- Closes a plastic brake-fluid tank and lets it breathe without losing fluid. Datum: top of the tank's rim.
- Rim: 43 mm outside, 39.4 mm inside. A bead 44.2 mm across ends 2 mm below the datum.
- Splash disc, carried underneath: 19.4 mm across, 1.2 mm thick, underside 0.5 mm above the datum, with three 1.5 mm air holes on a 7 mm circle.
- Rain cover, carried on top: a shell with a 10.5 mm centre hole, 8.5 mm high, 23.6 mm across its foot and 20.6 mm inside, with four air notches 1.5 mm wide and 1 mm high in its foot.
- Both extra pieces must snap on without fasteners.
- Removed and refitted by hand, often with wet gloves.
- DOT 4 splashes, road spray, -40 to 120 °C.
- Highest point at most 24 mm above the datum.
- 20,000 a year.

Three snap connections in one piece ask for rubber. EPDM resists the fluid, and the compression-moulded cap can be stripped off its core despite the undercuts.

The lip is 42.1 mm inside, so it grips the 43 mm rim and stretches 5% over the bead. It starts 2.7 mm below the datum, 0.7 mm past the bead, so it snaps home before the cap is forced down. A 58 mm brim stands 3.5 mm beyond the skirt for the fingers.

Underneath, a groove holds the splash disc behind an 18 mm opening. On top, a 10.5 mm stem with a 13 mm button holds the rain cover; the stem is hollow, which keeps its wall close to the cap's 2.3 mm.

Air passes a 1.5 mm hole beside the stem. A ring 3 mm high and 19 mm across surrounds the hole, so spray under the cover must climb it first.

The model, in CadQuery:

```python
"""Cap."""

import cadquery as cq

EDGE = 0.5
TANK_WALL = 1.8
RIM_D = 43
BRIM_D, SKIRT_D, SKIRT_DROP, BRIM_RISE, CAP_CROWN = 58, 51, 5.5, 2, 6
COVER_D = 23
COVER_H = 7.5
COVER_RISE = 1
COVER_BEAD = 0.3
BUTTON_D, BUTTON_T, BUTTON_RISE, BUTTON_RIM = 13, 1, 1, 0.8
CAP_GRIP = 0.45
CAP_LIP_AT = 2.7
STEM_D = 10.5
STEM_BORE = 6
CHAMBER_D, CAP_WALL, VENT_D, VENT_AT = 18, 2.3, 1.5, 7.3
WEIR_D, WEIR_T, WEIR_H = 19, 1, 3  # keeps spray from the vent
BAFFLE_D = 19.4
BAFFLE_T = 1.2
BAFFLE_AT = 0.5


def section(*corners):
    """A closed outline of corners (u, v) or (u, v, radius)."""
    points = [c[:2] for c in corners]
    outline = cq.Sketch().polygon(points + points[:1])
    for u, v, radius in (c for c in corners if len(c) == 3):
        outline = outline.reset().vertices(cq.selectors.NearestToPointSelector((u, v, 0))).fillet(radius)
    return outline.reset()


grip, neck, chamber, rim = RIM_D / 2 - CAP_GRIP, CAP_CROWN + COVER_H + COVER_RISE, CHAMBER_D / 2, RIM_D / 2 - TANK_WALL
weir, weir_top, button = WEIR_D / 2, CAP_CROWN + WEIR_H, neck + BUTTON_T
outside = [(SKIRT_D / 2, -SKIRT_DROP, 1), (BRIM_D / 2, BRIM_RISE, 0.6), (COVER_D / 2 + COVER_BEAD, CAP_CROWN), (weir, CAP_CROWN), (weir, weir_top), (weir - WEIR_T, weir_top), (weir - WEIR_T, CAP_CROWN),
           (STEM_D / 2, CAP_CROWN), (STEM_D / 2, neck), (BUTTON_D / 2, neck), (BUTTON_D / 2, button, EDGE), (BUTTON_D / 2 - BUTTON_RIM, button, 0.3),
           (BUTTON_D / 2 - BUTTON_RIM - 0.3, button - 0.3), (0, button + BUTTON_RISE)]
vent_room = [(0, neck - BUTTON_T), (STEM_BORE / 2, neck - BUTTON_T), (STEM_BORE / 2, CAP_CROWN - CAP_WALL), (chamber, CAP_CROWN - CAP_WALL), (chamber, BAFFLE_AT + BAFFLE_T),
             (BAFFLE_D / 2, BAFFLE_AT + BAFFLE_T), (BAFFLE_D / 2, BAFFLE_AT), (chamber, BAFFLE_AT), (chamber, -1), (chamber + 2, -1), (chamber + CAP_WALL, CAP_CROWN - CAP_WALL, 1)]
seat_ring = [(rim - EDGE, BRIM_RISE, 1), (rim, 0), (RIM_D / 2, 0), (RIM_D / 2 + EDGE, 1.3, EDGE)]
lip = [(BRIM_D / 2 - 3.2, 0.4, 0.8), (SKIRT_D / 2 - 1.2, -CAP_LIP_AT - 0.3, EDGE), (grip, -CAP_LIP_AT), (grip, 2 - SKIRT_DROP), (grip + 1.3, -SKIRT_DROP)]

cap = (
    cq.Workplane("XZ")
    .placeSketch(section(*outside, *vent_room, *seat_ring, *lip))
    .revolve(360, (0, 0, 0), (0, 1, 0))
)
vent = cq.Workplane("XY", origin=(VENT_AT, 0, CAP_CROWN)).circle(VENT_D / 2).extrude(-CAP_WALL)

result = cap.cut(vent)
```
